Lower half of a drone's battery case; 200 a year. Datum: the middle of the seam, in mm, right side at −x.
- Upper half: 204 × 186, corner radius 14. It overlaps a 2 high tongue and sends M3 screws down at (±91,±82).
- Cells: 184 × 152 × 73, 2.9 kg, centred on the seam, with room to swell. They rest on foam pads 18 × 120 × 10 at x ±40 and ±72.
- Rails: underneath, 6.35 wide at x ±56, their tops 46 below the seam. On each, two screw heads, 5.5 diameter and 3 high, at y ±45 must locate the case, which lifts off by hand.
- Leads: an 18 grommet across the seam at y −58, right side.
- A strap 45 wide, round the case and the rails at y 0, holds the case down.
- Landing: 11 g, about 310 N.
- Rain; contents can burn.

Cells can burn, so the tub is flame-retardant ABS. At 200 a year it is printed, open side up, and the lower edge rises in facets that need no support.

The floor and walls are 1.3 mm, save for four narrow grooves underneath that leave 0.9 mm and run from pad to rail, so they hardly weaken the floor. That is enough because the pads lie 16 mm either side of each rail, so a landing's 310 N crosses only about 13 mm of floor to the rails. Between floor and cells 8.2 mm remains, which squeezes the 10 mm pads and still leaves room for swelling.

Four blind pockets, 6.5 mm wide and 4 mm deep, drop over the screw heads. They have 0.5 mm of play all round and let no water in. Hollow bands 3 mm proud stiffen the corners.

Each screw boss takes a heat-set insert at the top. Below that it is hollow, to save weight, and 1 mm webs tie it to both walls. A tongue round the seam keeps rain out, and a thickened band surrounds half of the leads' hole.

The model, in FreeCAD:

```python
"""Main tub, open side up. z is 0 on its underside, 46 below the seam."""

import math
import FreeCAD as App
import Part
from FreeCAD import Vector


def four(x, y):
    return [(x, -y), (-x, -y), (x, y), (-x, y)]


LIP_HOLE = 8
WEB_X = 64
CASE_H = 46
CASE_WALL = 1.3
CASE_R = 14
CASE_BAND = 3
CASE_EDGE = [(0, 8), (5.5, 2.5), (12, 0)]       # height and inset of the rounded edge, in facets that print
CASE_LIP, CASE_LIP_H, TONGUE, CASE_SEAM = 2.5, 4, 2, 0.4
CORNER_BAND = (44, 36)
CORNER_HOLLOW = [(7, 3), (12.5, CASE_WALL - CASE_BAND), (38, CASE_WALL - CASE_BAND), (42, 2)]     # height and inset of the room behind the corner bands
CASE_BOSS_R, CASE_BOSS_INSET = 4.9, 11
MAIN = dict(size=(204, 186), bands=(27,), panels=(64,))
SIDE_PANEL, SIDE_PANEL_Z, SIDE_RIVET_D = (14, 18, 0.8), 26, 3
PACK_LEAD_Y, PACK_LEAD_HOLE, PACK_LEAD_BAND = -58, 18, 28     # the leads leave by a grommet in the seam, on the right side
RAIL_X = WEB_X - LIP_HOLE
PEG_Y = 45


def outline(size, inset, z):
    """A wire at height z with straight sides and round corners, its sides moved in by inset."""
    x, y, r = size[0] / 2 - inset, size[1] / 2 - inset, CASE_R - inset
    k = r * (1 - math.sqrt(0.5))
    arcs = [
        (Vector(x - r, -y, z), Vector(x - k, k - y, z), Vector(x, r - y, z)),
        (Vector(x, y - r, z), Vector(x - k, y - k, z), Vector(x - r, y, z)),
        (Vector(r - x, y, z), Vector(k - x, y - k, z), Vector(-x, y - r, z)),
        (Vector(-x, r - y, z), Vector(k - x, k - y, z), Vector(r - x, -y, z)),
    ]
    edges, last = [], arcs[-1][2]
    for start, middle, end in arcs:
        edges.append(Part.LineSegment(last, start).toShape())
        edges.append(Part.Arc(start, middle, end).toShape())
        last = end
    return Part.Wire(edges)


def blocks(places, width, length, height):
    """Boxes standing on z = 0, centred on their places."""
    return [Part.makeBox(width, length, height, Vector(x - width / 2, y - length / 2, 0)) for x, y in places]


def posts(places, d, z, height):
    return [Part.makeCylinder(d / 2, height, Vector(x, y, z)) for x, y in places]


def case_form(size, inset=0, floor=0, top=CASE_H):
    sections = [outline(size, edge + inset * (1 if z or inset < 0 else 0.4), z + floor * (1 - z / CASE_EDGE[-1][0])) for z, edge in CASE_EDGE]
    sections.append(outline(size, inset, top))
    return Part.makeLoft(sections, True, True)


def case_bosses(size):
    return four(size[0] / 2 - CASE_BOSS_INSET, size[1] / 2 - CASE_BOSS_INSET)


PEG_HOLE = 6.5
PEG_DEPTH = 4
INSERT_HOLE = (4, 8)
BOSS_CORE = (6.5, 34)          # the tub's bosses are hollow under their inserts


def case_half(kind, lead_side=0):
    """Half a case, open side up. lead_side: the side that has half the leads' hole."""
    size = kind["size"]
    width, length = size
    bosses = case_bosses(size)

    zones = blocks(four(width / 2, length / 2), *CORNER_BAND, CASE_H)
    for y in kind["bands"]:
        zones += blocks([(0, y), (0, -y)], 2 * width, 5, CASE_H)
    zones += blocks(four(width / 2, length / 2 - 42), 20, 6, CASE_H)
    if lead_side:
        zones += blocks([(lead_side * width / 2, PACK_LEAD_Y)], 20, PACK_LEAD_BAND, CASE_H)
    zones = zones[0].multiFuse(zones[1:]).removeSplitter()
    bands = case_form(size, -CASE_BAND).common(zones)

    hollow = Part.makeLoft([outline(size, inset, z) for z, inset in CORNER_HOLLOW], True, True)
    behind = blocks(four(width / 2, length / 2), *[side - 2 * CASE_WALL for side in CORNER_BAND], CASE_H)
    hollow = hollow.common(behind[0].multiFuse(behind[1:]))
    room = case_form(size, CASE_WALL, CASE_WALL, CASE_H + TONGUE).fuse(hollow).removeSplitter()
    boss = Part.makeCylinder(CASE_BOSS_R, CASE_H).multiFuse([
        Part.makeBox(2 * CASE_BOSS_INSET, 1, CASE_H, Vector(0, -0.5, 0)),
        Part.makeBox(1, 2 * CASE_BOSS_INSET, CASE_H, Vector(-0.5, 0, 0)),
    ]).removeSplitter()
    for (x, y), turn in zip(bosses, (270, 180, 0, 90)):     # each boss has a web to both walls
        room = room.cut(boss.rotated(Vector(0, 0, 0), Vector(0, 0, 1), turn).translated(Vector(x, y, 0)))

    lip = CASE_H - CASE_LIP_H
    parts = [bands, Part.makeLoft([
        outline(size, 0.5, lip - CASE_LIP - 0.5),
        outline(size, -CASE_LIP, lip),
        outline(size, -CASE_LIP, CASE_H),
    ], True, True)]
    across, high, proud = SIDE_PANEL
    for x, y in [place for y in kind["panels"] for place in four(width / 2, y)]:
        panel = Part.makeBox(2 * proud, across, high, Vector(x - proud, y - across / 2, SIDE_PANEL_Z - high / 2))
        parts.append(panel.makeFillet(2, [e for e in panel.Edges if e.Length < 2 * proud + 0.01]))
        parts.append(Part.makeCylinder(SIDE_RIVET_D / 2, 2 * proud, Vector(x, y, SIDE_PANEL_Z), Vector(x, 0, 0)))
    half = case_form(size, top=CASE_H + TONGUE)
    for part in parts:
        half = half.fuse(part).removeSplitter()
    half = half.cut(room)

    # panel seams
    for y in (length / 2 - 20, *[band + 8 for band in kind["bands"]]):
        for seam in blocks([(0, y), (0, -y)], width - 40, 2, CASE_SEAM):
            half = half.cut(seam)

    if lead_side:
        x, r = lead_side * width / 2 - 2 * CASE_BAND, PACK_LEAD_HOLE / 2
        left, right = Vector(x, PACK_LEAD_Y - r, CASE_H), Vector(x, PACK_LEAD_Y + r, CASE_H)
        up = Vector(0, 0, 2 * TONGUE)
        hole = Part.Wire([
            Part.Arc(left, Vector(x, PACK_LEAD_Y, CASE_H - r), right).toShape(),
            Part.LineSegment(right, right + up).toShape(),
            Part.LineSegment(right + up, left + up).toShape(),
            Part.LineSegment(left + up, left).toShape(),
        ])
        half = half.cut(Part.Face(hole).extrude(Vector(4 * CASE_BAND, 0, 0)))

    d, depth = INSERT_HOLE
    for hole in posts(bosses, d, CASE_H - depth, depth):
        half = half.cut(hole)
    return half


shell, pegs = case_half(MAIN, lead_side=-1), four(RAIL_X, PEG_Y)
tub = shell.multiFuse(posts(pegs, PEG_HOLE + 4, CASE_WALL, PEG_DEPTH)).removeSplitter()
for hole in posts(pegs, PEG_HOLE, 0, PEG_DEPTH) + posts(case_bosses(MAIN["size"]), BOSS_CORE[0], 0, BOSS_CORE[1]):
    tub = tub.cut(hole)

result = tub.removeSplitter()
Part.show(result)
```
